- Anchors the lower end of a gas spring on a sliding bumper.
- Datum: the top of a 6 mm aluminium plate on the bumper, straight below the spring's ball. The plate reaches 70 mm ahead and 39 mm behind.
- Ball stud: M8, thread 10 mm long, entering the outer face 67 mm up. The ball stands 23 mm out.
- Force: up to 150 N, forward and down.
- A bolted block, 44 mm high, stands 4.5 mm beyond the outer face.
- The bumper's front sheet folds back over the plate. Its edge ends 22 mm ahead of the ball, 66 to 69 mm up.
- With the bumper pushed fully back, a plate's edge comes to 42 mm behind the ball, 52 to 60 mm up.
- Wet grass and mud. 200 a year.

This is a small upright plate, welded at its foot and tapped near its top. The bumper's plate is aluminium, so the lug is too: 5052, laser-cut and left bare.

I make it 10 mm thick to give the M8 stud its whole thread. The ball sits 28 mm off the plate's middle, so 150 N puts 4.2 Nm sideways on the foot. Across 57 × 10 mm that is only 4.4 MPa, which leaves plenty for the softening beside a weld.

The foot runs from 25 mm ahead to 32 mm behind, and stops 7 mm short of the plate's rear edge to leave a place for the seam. Upward the sides close in to a 26 mm top with 10 mm corners. At the height where the other plate's edge comes near, the lug reaches only about 20 mm back, so it stays clear. At the height of the front sheet's edge it reaches 15 mm ahead, which leaves 7 mm.

The part in FreeCAD (millimetres):

```python
"""Strut lug, in the whole machine's coordinates: x to the rear, y up, z through the thickness. The brief's datum lies at x = -1627, y = 179."""

import FreeCAD as App
import Part
from FreeCAD import Vector

BAR_LUG_ZS = (99, 173)
CRADLE_T = 10
STRUT_FOOT = (-1627, 246)

y, z = STRUT_FOOT
corners = [
    Vector(y - 25, BAR_LUG_ZS[1] + 6, 0),
    Vector(y + 32, BAR_LUG_ZS[1] + 6, 0),
    Vector(y + 13, z + 14, 0),
    Vector(y - 13, z + 14, 0),
]
outline = Part.Face(Part.makePolygon(corners + corners[:1]))
lug = outline.extrude(Vector(0, 0, CRADLE_T))

# Round the two upper corners, through the thickness
upper_corners = [
    e for e in lug.Edges
    if e.BoundBox.ZLength > CRADLE_T / 2 and e.CenterOfMass.y > z
]
lug = lug.makeFillet(10, upper_corners)

lug = lug.cut(Part.makeCylinder(8 / 2, CRADLE_T + 2, Vector(y, z, -1)))

result = lug
Part.show(result)
```
